Two sheet trays meet end to end in the middle of a ceiling track. Design the piece that joins their floors from above and carries the fixed end of an energy chain. One per system, 20 a year.

Datum: the joint line, on the trays' centreline.

- The tray floors are 3 thick and flat for 56 to each side. Each has two 6.6 holes, 25 from the joint and 16 either side of the centre.
- A rubber-tyred wheel, pressed up with 750 N, rolls along the trays' underside from 31 to 56 off centre. It must meet no step and no screw head.
- The chain's end bracket is 40 wide and 36 long, and sits centred over the joint. It has a 3 mm floor and two M4 screws, 9 either side of the centre. The chain runs on from it along the tray, with its underside level with the bracket's.

The wheel needs both floors at one level, so a flat plate lies across the joint and pulls them up to the same face.

It is laser cut from 6 mm S235 and zinc plated. At 62 x 80 it reaches 15 past every tray screw and still lies well inside the flat floor. The wheel's path begins just where the plate ends, so the fitters check there that the floors are level.

The four outer holes are threaded M6. Button screws come up from below, with heads that end about 10 mm short of the wheel's path. M6 x 10 screws would pass 3 mm of tray, fill the plate's six threads and stand 1 mm proud, outside the chain bracket's foot but under the chain's first link. So they must be M6 x 8, which hold in 5 mm of thread and end 1 mm below the plate's top.

Two M4 threads on the joint line take the bracket. M4 x 8 screws go 5 mm deep, so they don't reach the trays.

The part in CadQuery (millimetres):

```python
"""Tray splice."""

import cadquery as cq

SIDES = (1, -1)  # right, left
TRAY_SPLICE = (16, 25)
TRAY_SPLICE_T = 6
CHAIN_END_SCREWS = [(side * 9, 0) for side in SIDES]

x, y = TRAY_SPLICE

result = (
    cq.Workplane("XY")
    .rect(2 * (x + 15), 2 * (y + 15))
    .extrude(TRAY_SPLICE_T)
    .edges("|Z")
    .fillet(5)
    .faces(">Z")
    .workplane(origin=(0, 0, TRAY_SPLICE_T))
    .rarray(2 * x, 2 * y, 2, 2)
    .hole(6)
    .faces(">Z")
    .workplane(origin=(0, 0, TRAY_SPLICE_T))
    .pushPoints(CHAIN_END_SCREWS)
    .hole(4)
)
```
